Where two legs of a folding chair cross, their 19.05 mm painted tubes must stay 5 mm apart, face to face, while one swings 70° past the other at every folding. One of these parts sits on each tube and meets its partner midway, so its rubbing face lies 12 mm from its own tube's axis. A 6 mm steel shank passes through both tubes and both parts and takes the 910 N that crosses the joint, leaving this part only the light sideways clamping. It must not turn on its tube, or it would wear the paint. With four to a chair, 800,000 are needed a year, for use in dry halls and in rain.

All the sliding should happen between the two flat faces and none on the paint. So the back of each washer is a saddle of the tube's own radius, which reaches 3 mm down the tube and cannot turn on it.

PA6 slides on itself without grease and does not rust. At 800,000 a year it is moulded in several cavities at once. The mould parts at the flat face, the core forms saddle and bore, and the rim has 1° of draft.

The washer is 16 mm across and 5.5 mm high in all, with 2.5 mm between tube and flat face, half of the gap. The 6.3 mm bore runs freely on the 6 mm shank, which also keeps the washer in place.

The part in OpenSCAD (millimetres):

```openscad
// Pivot spacer.

$fn = 96;

TUBE = 19.05;
TUBE_R = TUBE / 2;
SPACER = 16;
SPACER_H = 5.5;
SPACER_T = 2.5;
SPACER_BORE = 6.3;
SPACER_DRAFT = 1;

top = TUBE_R + SPACER_T;
bottom = top - SPACER_H;
draft = SPACER_H * tan(SPACER_DRAFT);

// The wall thins towards the tube: the outside narrows and the bore widens
module spacer() {
    rotate_extrude()
        polygon([
            [SPACER_BORE / 2, top],
            [SPACER / 2, top],
            [SPACER / 2 - draft, bottom],
            [SPACER_BORE / 2 + draft, bottom]
        ]);
}

module tube() {
    rotate([90, 0, 0])
        cylinder(h = TUBE, r = TUBE_R, center = true);
}

difference() {
    spacer();
    tube();
}
```
